A worm drive on an underwater vehicle has an output shaft that leaves on one side only. On the other side we need a part that closes the housing and carries the shaft's inner bearing.

Distances are along the shaft from the drive's middle. The housing has a 38 mm bore and a flat seat, 56 mm across, at 26 mm. Three M3 threads lie on a 45 mm circle at 90°, 210° and 330°. The bearing is a 6902 (15 × 28 × 7 mm), from 23 to 30 mm, with a 0.5 mm shim behind its outer ring. On this side of the worm wheel, a magnet ring of 24 mm diameter on the shaft reaches to 13 mm.

Outside is sea water at 3.0 MPa; inside is air. That pressure also drives the shaft toward this part with 465 N. The housing is anodised aluminium. 20 a year.

The sea helps here. It presses the part onto its seat with 3.0 × 1,134 mm² = 3,400 N, far more than the shaft's 465 N pushing out. Three M3 screws are therefore enough; they only hold it at the surface.

I turn it from 6061-T6, the housing's own metal, so the two make no galvanic pair. The M3 screws are stainless steel and do make one with them, so they are set in thread locker, which keeps the sea out of the threads, and the housing carries a zinc anode. A 37.95 mm spigot enters the bore by 10 mm and carries the O-ring. The 54 mm flange stands 12 mm high, and the screw heads sink 4 mm into it.

The bearing's seat is 28.02 mm, bored from inside in the same setting as its shoulder. That shoulder, at 30.5 mm, backs the shim and takes the shaft's thrust. The bore is 0.6 mm wider at its mouth, so the bearing starts easily.

Behind it a 22 mm recess keeps the shaft's end free, and a 6 mm floor closes the part.

The model, in CadQuery:

```python
"""Blind boss."""

import cadquery as cq

CLEAR = {3: 3.4, 4: 4.5, 5: 5.5, 6: 6.6, 8: 9}
B6902 = (15, 28, 7)
SHIM_T = 0.5  # DIN 988 rings behind the outer races, picked to leave each shaft 0.05 to 0.1 of end play
GLAND_DEPTH = 1.6
GLAND_WIDTH = 2.7
SPIGOT_PLAY = 0.05
SEAT_PLAY = 0.02
CROSS_BORE_D = 38
BOSS_D = 54
BOSS_SEAT = 26
BLIND_BOSS_END = 38
BOSS_SPIGOT, BOSS_GLAND_X, BOSS_PCD, BOSS_ANGLES, BOSS_GRIP = 10, 20.5, 45, (90, 210, 330), 8
BLIND_BEARING_X = 23
BOSS_THROAT_D = 22

spigot, start, seat = CROSS_BORE_D - SPIGOT_PLAY, BOSS_SEAT - BOSS_SPIGOT, B6902[1] + SEAT_PLAY
shoulder = BLIND_BEARING_X + B6902[2] + SHIM_T
floor = BLIND_BEARING_X + B6902[2] + 2

# Half section, with its chamfers
body = (
    cq.Workplane("XZ")
    .polyline([
        (seat / 2 + 0.3, start + 0.5),
        (seat / 2 + 0.8, start),
        (spigot / 2 - 1, start),
        (spigot / 2, start + 1),
        (spigot / 2, BOSS_SEAT),
        (BOSS_D / 2 - 0.5, BOSS_SEAT),
        (BOSS_D / 2, BOSS_SEAT + 0.5),
        (BOSS_D / 2, BLIND_BOSS_END - 1),
        (BOSS_D / 2 - 1, BLIND_BOSS_END),
        (0, BLIND_BOSS_END),
        (0, floor),
        (BOSS_THROAT_D / 2, floor),
        (BOSS_THROAT_D / 2, shoulder),
        (seat / 2, shoulder),
        (seat / 2, BLIND_BEARING_X - 1),
        (seat / 2 + 0.3, BLIND_BEARING_X - 2),
    ])
    .close()
    .revolve(360, (0, 0), (0, 1))
)

# An O-ring groove in the spigot
gland = (
    cq.Workplane("XY", origin=(0, 0, BOSS_GLAND_X - GLAND_WIDTH / 2))
    .circle(CROSS_BORE_D / 2 + 1)
    .circle(CROSS_BORE_D / 2 - GLAND_DEPTH)
    .extrude(GLAND_WIDTH)
)

# Counterbores and screw holes
result = (
    body.cut(gland)
    .faces(">Z")
    .workplane(origin=(0, 0, BLIND_BOSS_END))
    .polarArray(BOSS_PCD / 2, BOSS_ANGLES[0], 360, len(BOSS_ANGLES))
    .cboreHole(CLEAR[3], 6, BLIND_BOSS_END - BOSS_SEAT - BOSS_GRIP)
)
```
